A balance levels itself by screwing its two front feet in and out, and this is the screw. Heights are above the bench on the screw's axis, in mm, at mid-travel.

The chassis has an M6 thread from z 8 to 19. The screw must move 2.5 up and 2.5 down from here, stop by itself at the upper end, and hold its height with the motor off. It is put in from below.

A soft foot snaps onto the lower end and must stay still while the screw turns. Its socket has a floor at z 1.6, is 6.3 wide up to z 3.35, has a throat of 5.0 widening to 5.6 at z 4.35, and is 9.6 wide above.

A plastic gear sits from z 21.5 to 31.8 on a 3 mm shaft with a flat, 2.5 across. A DIN 6799 clip, size 2.3, lies on top of it. The housing is at z 40.

Load: 78 N at most, and 150 N mm at motor stall. The place can get wet. 6,000 a year.

Everything here is round except one flat, so the spindle is turned from stainless 303 bar, which cuts freely and resists spills, and the flat is milled afterwards.

The M6 thread has a 1 mm pitch and a lead angle of about 3.4°. That is well under the friction angle, so it holds without power. At least 8 mm of thread stays engaged over the travel.

Above the 9 mm collar nothing is wider than 6 mm, so the spindle can enter from below. The collar meets the chassis after 2.5 mm and is the upper stop.

At the bottom a 3 mm tip carries the load. Its small radius keeps friction on the foot low, so the foot stays still. The 6 mm bulb above it snaps through the 5 mm throat and keeps the foot on when the balance is lifted.

The gear rests on a 4.8 mm shoulder. At stall a fully round 3 mm shaft would see 16 × 150 / (π × 3³) = 28 MPa. The flat runs the shaft's whole length and raises this by about half, to 0.98 × 150 / 1.5³ = 44 MPa, still well under the 110 MPa or so at which 303 yields in shear. The clip groove lies above the gear, where no torque passes.

CAD program (build123d, mm):

```python
"""Spindle."""

from math import radians, tan
from build123d import *

CUT = Mode.SUBTRACT
SHAFT_D = 3
SHAFT_FLAT = 2.5
FLOOR_Z = 8
GEAR_W = 6
HUB_L = 4.3
FOOT_H = 5.5
FOOT_BOSS_Z = 19
LEVEL_TRAVEL = FLOOR_Z - FOOT_H
SPINDLE_GEAR_Z = FOOT_BOSS_Z + LEVEL_TRAVEL
CLIP_Z, CLIP_GROOVE, CLIP_W = SPINDLE_GEAR_Z + GEAR_W + HUB_L, 2.3, 0.7  # groove for DIN 6799 2.3
PIVOT_D, PIVOT_Z, BULB_D, BULB_Z, SPINDLE_NECK, SPINDLE_COLLAR = 3, 1.6, 6, (2, 3.2), 4.6, (9, 4.5)  # the foot snaps over the bulb and stays still on the pivot
SPINDLE = [(PIVOT_D / 2, PIVOT_Z), (PIVOT_D / 2, BULB_Z[0]), *[(BULB_D / 2, z) for z in BULB_Z], (SPINDLE_NECK / 2, BULB_Z[1]), (SPINDLE_NECK / 2, SPINDLE_COLLAR[1]),
           (SPINDLE_COLLAR[0] / 2, SPINDLE_COLLAR[1]), (SPINDLE_COLLAR[0] / 2, FOOT_H), (2.4, FOOT_H), (2.4, FOOT_H + 2), (3, FOOT_H + 2.6), (3, SPINDLE_GEAR_Z - 0.6),
           (2.4, SPINDLE_GEAR_Z), (SHAFT_D / 2, SPINDLE_GEAR_Z), (SHAFT_D / 2, CLIP_Z + 1.9), (1.2, CLIP_Z + 2.2)]  # r, z; thread M6 and pivot are greased


def outline(points):
    """A polygon in the open sketch; a third number rounds that corner."""
    with BuildLine() as line:
        FilletPolyline(*[p[:2] for p in points], radius=[p[2] if len(p) > 2 else 0 for p in points], close=True)
    return make_face(line.edges())


def block(x0, x1, y0, y1, z0, z1, mode=Mode.ADD):
    with Locations(((x0 + x1) / 2, (y0 + y1) / 2, (z0 + z1) / 2)):
        Box(abs(x1 - x0), abs(y1 - y0), abs(z1 - z0), mode=mode)


def posts(places, d, z0, z1, draft=0, mode=Mode.ADD):
    """Round bosses or holes, d across at z1 and widening toward z0."""
    for x, y, *_ in places:
        axis, length = Plane((x, y, z0), z_dir=(0, 0, z1 - z0)), abs(z1 - z0)
        add(Solid.make_cone(d / 2 + length * tan(radians(draft)), d / 2, length, axis) if draft else Solid.make_cylinder(d / 2, length, axis), mode=mode)


def turned(points):
    with BuildPart() as piece:
        with BuildSketch(Plane.XZ):
            outline(points)
        revolve()
    return piece.part


def solid_of(points):
    return turned([(0, points[0][1]), *points, (0, points[-1][1])])


def ring(d, hole, h):
    with BuildPart() as piece:
        posts([(0, 0)], d, 0, h)
        if hole:
            posts([(0, 0)], hole, 0, h, mode=CUT)
    return piece.part


with BuildPart() as spindle:
    add(solid_of(SPINDLE))
    block(-2, 2, SHAFT_FLAT - SHAFT_D / 2, 2, SPINDLE_GEAR_Z, SPINDLE[-1][1], CUT)
    add(Pos(0, 0, CLIP_Z) * ring(SHAFT_D + 1, CLIP_GROOVE, CLIP_W), mode=CUT)

result = spindle.part
```
